Design the guide that gathers six moving ropes at each end of a robot's rolling forearm tube.

- Ropes: 0.8 mm braided polyethylene, each pulled with up to 190 N. They run in both directions, and twist round each other as the tube rolls through a full turn.
- Outside the tube they fan out, up to about 24 degrees off its axis. Inside they run nearly straight.
- Seat: a 10 mm bore, 4 mm deep, at each end of an aluminium tube. The tube's own bore behind the seat is 7 mm at one end and 9.5 mm at the other.
- The guide must stay in its seat without screws, and must not stand out of it.
- The ropes may touch no sharp edge and no bare aluminium at the tube's ends.
- One design for both ends. No lubricant.
- 80 a year.

Each rope bends over the guide's mouth: 190 N turned by 24 degrees presses with 2 x 190 x sin 12° = 79 N. Aluminium would be grooved by that, so the ring is phosphor bronze, turned from bar.

The 5.5 mm bore is smaller than the tube's bore at either end, so the ropes lie on bronze and stay off the tube's edges. Six ropes of 0.8 mm still have room to twist past each other.

Both mouths are rounded, but not equally. The outer one, where the ropes fan out, has a radius of 1.8 mm; the inner one has 1 mm. In 4 mm of length this leaves a short straight throat. The second mouth is rounded in another chucking after parting off.

The outside is 10.04 mm, a press fit in the 10 mm seat. A 0.3 mm chamfer at the outer end eases its corner, and the ring ends flush with its seat.

The inner end enters the seat first. A square corner there would be 0.02 mm a side larger than the bore, and would shave the aluminium or start askew, so that end has a taper 0.5 mm long and 0.1 mm deep a side. It starts at 9.84 mm, which drops into the seat with 0.08 mm a side to spare. It is no deeper, because the shoulder behind the seat is only 0.25 mm wide at the 9.5 mm bore; the ring still rests on 0.17 mm of it.

The model, in CadQuery:

```python
"""Rope fairlead. Gathers the six ropes at each end of the tube, so that they twist round each other as it rolls."""

import cadquery as cq

LEAD_IN = 0.3
FAIRLEAD = (5.5, 10, 4)  # bore, seat and length
TAPER = (0.5, 0.1)  # of the end that enters the seat first: length, and depth a side

(bore, seat, length), (taper, depth) = FAIRLEAD, TAPER
fairlead = (
    cq.Workplane("XZ")
    .moveTo(bore / 2 + 1, 0)
    .lineTo(seat / 2 + 0.02 - depth, 0)
    .lineTo(seat / 2 + 0.02, taper)
    .lineTo(seat / 2 + 0.02, length - LEAD_IN)
    .lineTo(seat / 2 - LEAD_IN, length)
    .lineTo(bore / 2 + 1.8, length)
    .tangentArcPoint((bore / 2, length - 1.8), relative=False)
    .lineTo(bore / 2, 1)
    .tangentArcPoint((bore / 2 + 1, 0), relative=False)
    .close()
    .revolve(360, (0, 0, 0), (0, 1, 0))
)

result = fairlead
```
